- Drives the hollow input shaft of a strain wave reducer that rolls a robot's forearm.
- Datum: the shaft's end face. The shaft is 32 mm outside with a 19 mm bore, and stands 7 mm out of the reducer's housing. Its face has six M3 threads on a 25.5 mm circle.
- A fixed-length belt comes from the motor: HTD profile, 3 mm pitch, 6 mm wide, 64 teeth. The motor's pulley has 32 teeth and flanges, 41.8 mm away.
- Reduction wanted: 1.25 to 1.
- A cable tube of 18.6 mm runs through the bore; it turns with the forearm, not with the pulley. It ends 14.5 mm out from the datum; pulley and screw heads must stay short of that.
- Up to 4,000 rpm; take 1 N m at peak.
- The endless belt is slipped on last, from the free end.
- Dry, closed housing. 1,200 a year.

A reduction of 1.25 from 32 teeth gives 40 teeth, with a pitch diameter of 38.2 mm. At 1 N m the belt pulls with 52 N, so aluminium 6061 is strong enough, and it keeps the fast-turning mass low.

The bore is 19 mm, like the shaft's, so the tube keeps its clearance. The pulley is screwed to the shaft's face through six 3.4 mm holes. A skirt 5 mm long fits over the shaft with 0.04 mm of play and centres it. It ends 2 mm short of the housing.

The teeth begin 1 mm outside the shaft's end and are 7 mm wide for the 6 mm belt. There are no flanges: the belt slides on from the free end, and the motor's pulley guides it. The web ends at 8 mm and the M3 heads at 11 mm, 3.5 mm short of the tube's mouth.

It is turned from bar, and the tooth grooves are then milled to the HTD form.

CAD program (CadQuery, mm):

```python
"""Roll pulley."""

import math
import cadquery as cq

CLEAR = {2.5: 2.9, 3: 3.4, 4: 4.5, 5: 5.5, 6: 6.6, 12: 13.5}
PLAY = 0.04


def polar(radius, degrees):
    return radius * math.cos(math.radians(degrees)), radius * math.sin(math.radians(degrees))


R4 = dict(bore=19, in_d=32, in_pcd=25.5, in_n=6, in_m=3, skirt=5)
B4 = dict(pitch=3, driven=40, face=7, neck=1)  # HTD; teeth of the pulley, their length, and where they begin behind the reducer's input end
# a pulley's groove for the H profile of ISO 13050: a round root, flanks that flare by so many degrees, round tips
TOOTH = {
    5: dict(land=0.57, depth=2.16, root_r=1.6, flank=6, tip_r=0.48),
    3: dict(land=0.38, depth=1.28, root_r=0.95, flank=10, tip_r=0.3),
}


def pitch_radius(belt, teeth):
    return teeth * belt["pitch"] / (2 * math.pi)


def pulley_web(belt):
    return belt["neck"] + belt["face"]


def tip_radius(belt, teeth):
    return round(pitch_radius(belt, teeth) - TOOTH[belt["pitch"]]["land"], 2)


def root_radius(belt, teeth):
    return tip_radius(belt, teeth) - TOOTH[belt["pitch"]]["depth"]


def groove_side(belt, teeth):
    """One side of the groove on +x: the flank's foot and head, the tip's centre, and the mouth."""
    tooth, tip = TOOTH[belt["pitch"]], tip_radius(belt, teeth)
    root_r, flank, tip_r = tooth["root_r"], tooth["flank"], tooth["tip_r"]
    centre = cq.Vector(root_radius(belt, teeth) + root_r, 0)
    along, across = cq.Vector(polar(1, flank)), cq.Vector(polar(1, flank + 90))
    start = centre + across * (root_r + tip_r)
    corner = start + along * (math.sqrt(start.dot(along) ** 2 - start.Length ** 2 + (tip - tip_r) ** 2) - start.dot(along))
    return centre + across * root_r, corner - across * tip_r, corner, corner.normalized() * tip


def toothed_rim(belt, teeth, z):
    """A pulley's teeth from z up, on a rim that reaches 0.5 under their roots."""
    foot, head, corner, mouth = groove_side(belt, teeth)
    root, tip, step = root_radius(belt, teeth), tip_radius(belt, teeth), 360 / teeth
    middle = corner + (head + mouth - corner * 2).normalized() * TOOTH[belt["pitch"]]["tip_r"]

    def at(point, turn, side=1):
        """A point of the groove, or its mirror image for side=-1, turned about the axis."""
        return polar(point.Length, turn + side * math.degrees(math.atan2(point.y, point.x)))

    rim = cq.Workplane("XY", origin=(0, 0, z)).circle(root - 0.5).moveTo(*at(mouth, 0, -1))
    for k in range(teeth):
        turn = step * k
        rim = (
            rim.threePointArc(at(middle, turn, -1), at(head, turn, -1))
            .lineTo(*at(foot, turn, -1))
            .threePointArc(polar(root, turn), at(foot, turn))
            .lineTo(*at(head, turn))
            .threePointArc(at(middle, turn), at(mouth, turn))
            .threePointArc(polar(tip, turn + step / 2), at(mouth, turn + step, -1))
        )
    return rim.close().extrude(belt["face"])


def pulley_profile(reducer, belt, r):
    """A reducer's pulley sits on the input end at z = 0 and is centred by its skirt."""
    bore, skirt, neck = reducer["bore"], reducer["skirt"], belt["neck"]
    pilot, web, collar = (reducer["in_d"] + PLAY) / 2, pulley_web(belt), tip_radius(belt, belt["driven"]) - 1
    return [
        (bore / 2, web),
        (r, web),
        (r, neck),
        (collar, neck),
        (collar, -skirt),
        (pilot + 0.3, -skirt),
        (pilot, 0.3 - skirt),
        (pilot, 0),
        (bore / 2, 0),
    ]


reducer = R4
belt = B4

holes = (
    cq.Workplane("XY")
    .polarArray(reducer["in_pcd"] / 2, 0, 360, reducer["in_n"])
    .circle(CLEAR[reducer["in_m"]] / 2)
    .extrude(pulley_web(belt))
)
pulley = (
    cq.Workplane("XZ")
    .polyline(pulley_profile(reducer, belt, root_radius(belt, belt["driven"]) - 0.2))
    .close()
    .revolve(360, (0, 0, 0), (0, 1, 0))
    .union(toothed_rim(belt, belt["driven"], belt["neck"]))
    .cut(holes)
)

result = pulley
```
